- Needed: 300 a year, as the ceiling of an outdoor battery cabinet, below a separate roof. IP54, driving rain.
- Datum: middle of the front face at the upper surface; x right, y back, depths downward, in mm.
- Side walls: inner faces x ±748, front flanges, 2 thick, from ±708, with open gutters beside the doorway. Back: y 646.
- Doorway: upper edge 65 down. The door's gasket, 18 high, seats 22 ahead of the front face, from 47 to 65 down and out to x ±722.
- Lock rod: hooks behind the front face at x -96, up to 41 down.
- Roof: four rails, 40 wide, at x ±230 and ±690, from y 20 to 630. They bring 1,100 N of snow. M8 studs point down at x ±690, y 100 and 545; their weld flanges, 9.5 across and 1 thick, sit in the ceiling's holes.
- Lamps: M5 studs at x ±92 and ±452, y 332.
- Door switch: M4 studs in the front face, x -4 and 20, 42 down.

Rain that gets under the roof's front edge would run down onto the door seal, so the ceiling's front is shaped as a gutter. The sheet folds down 65 mm, forward 22 mm and up 18 mm. The last lip is the gasket's seat, and the trough behind it, 20 mm wide and 16 mm deep, leads water sideways into the walls' gutters.

It is one piece of 2 mm galvanised steel, cut by laser, folded, and welded to walls and back. The 65 mm front face also takes the lock: the rod reaches 24 mm up behind it.

Beside the folded front, from x 708 to 748 on both sides, the sheet reaches forward to y 2, where the walls' flanges end. If it stopped at the bend line, y 4, a slot 2 mm wide and 40 mm long at each front corner would let rain in. Its corners are rounded by 2 mm to suit the walls' bends, so that the weld closes the joint. A laser slit 0.2 mm wide frees each corner from the bend, and is welded shut with it.

Snow doesn't call for thicker sheet. The rails end 18 mm from the front face and 16 mm from the back, so most of the load enters beside these upright sheets and not in mid-span.

The roof is welded separately, and its M8 studs may stray by 1 mm. So their holes are 12 mm, which gives the studs' 9.5 mm flanges 1.25 mm of room on each side; 10 mm holes would leave only 0.25 mm. Washers 24 mm across and 2 mm thick go under the nuts, to bridge these holes. The studs are 12 mm long: sheet and washer take 4 mm, which leaves 8 mm for the nut. Lamp and switch studs are pressed into 5 and 4 mm holes.

CAD program (CadQuery, mm):

```python
"""Top. z = 0 is the cabinet's underside, 1410 below the brief's datum; x and y are the brief's."""

import cadquery as cq

WIDTH, DEPTH = 1500, 650
HALF = WIDTH / 2
SHEET = 2
TOP_Z = 1410
CEILING_Z = TOP_Z - SHEET
WALL_X = HALF - SHEET
BACK_Y = DEPTH - 2 * SHEET  # inner face of the back
OPENING_X = 704
HEAD_Z = 1345
LIP_OUT, LIP_W = 22, 18  # the gutter's lip, on which the gaskets seat
ROOF_STUD_X, ROOF_STUD_Y = 690, (100, 545)
LAMP_X = 272
LAMP_Y = 290
LAMP_STUDS = [(-180, -42), (180, -42)]
SWITCH_AT = (8, 1326)
SWITCH_STUDS = [(-12, 42), (12, 42)]
SIDES = (-1, 1)

INSIDE, OUTSIDE = SHEET, 2 * SHEET  # bend radii
GUTTER_Z = HEAD_Z + SHEET
LIP_Y = SHEET - LIP_OUT
SLIT = 0.2  # cut by laser, between the bend and the ceiling's front corners
CORNER_X = OPENING_X + 2 * SHEET + SLIT


def block(x0, x1, y0, y1, z0, z1):
    return cq.Workplane("XY", origin=(x0, y0, z0)).box(x1 - x0, y1 - y0, z1 - z0, centered=False)


# a sheet whose front edge folds into the door frame and its gutter
fold = (
    cq.Workplane("YZ")
    .moveTo(BACK_Y, TOP_Z)
    .lineTo(OUTSIDE, TOP_Z)
    .tangentArcPoint((0, TOP_Z - OUTSIDE), relative=False)
    .lineTo(0, GUTTER_Z + INSIDE)
    .tangentArcPoint((-INSIDE, GUTTER_Z), relative=False)
    .lineTo(LIP_Y + INSIDE, GUTTER_Z)
    .tangentArcPoint((LIP_Y, GUTTER_Z + INSIDE), relative=False)
    .lineTo(LIP_Y, HEAD_Z + LIP_W)
    .lineTo(-LIP_OUT, HEAD_Z + LIP_W)
    .lineTo(-LIP_OUT, HEAD_Z + OUTSIDE)
    .tangentArcPoint((-LIP_OUT + OUTSIDE, HEAD_Z), relative=False)
    .lineTo(SHEET - OUTSIDE, HEAD_Z)
    .tangentArcPoint((SHEET, HEAD_Z + OUTSIDE), relative=False)
    .lineTo(SHEET, CEILING_Z - INSIDE)
    .tangentArcPoint((SHEET + INSIDE, CEILING_Z), relative=False)
    .lineTo(BACK_Y, CEILING_Z)
    .close()
    .extrude(OPENING_X + 2 * SHEET, both=True)
)
# beside the fold, its front corners reach the walls' flanges and fit into their bends
ceiling = (
    block(-WALL_X, WALL_X, SHEET, BACK_Y, CEILING_Z, TOP_Z)
    .edges("|Z and <Y")
    .fillet(INSIDE)
    .cut(block(-CORNER_X, CORNER_X, SHEET, 2 * SHEET, CEILING_Z, TOP_Z))
)
part = fold.union(ceiling).union(
    block(-OPENING_X - LIP_W, OPENING_X + LIP_W, -LIP_OUT, LIP_Y, HEAD_Z + 2 * SHEET, HEAD_Z + LIP_W)
)

roof_studs = (
    cq.Workplane("XY", origin=(0, 0, CEILING_Z))
    .pushPoints([(s * ROOF_STUD_X, y) for s in SIDES for y in ROOF_STUD_Y])
    .circle(12 / 2)  # the studs' flanges, 9.5 across, may stray by 1
    .extrude(SHEET)
)
lamp_studs = (
    cq.Workplane("XY", origin=(0, 0, CEILING_Z))
    .pushPoints([(s * LAMP_X + u, LAMP_Y - v) for s in SIDES for u, v in LAMP_STUDS])
    .circle(5 / 2)
    .extrude(SHEET)
)
switch_studs = (
    cq.Workplane("XZ", origin=(0, SHEET, 0))
    .pushPoints([(SWITCH_AT[0] + u, SWITCH_AT[1] + v) for u, v in SWITCH_STUDS])
    .circle(4 / 2)
    .extrude(SHEET)
)

result = part.cut(roof_studs).cut(lamp_studs).cut(switch_studs)
```
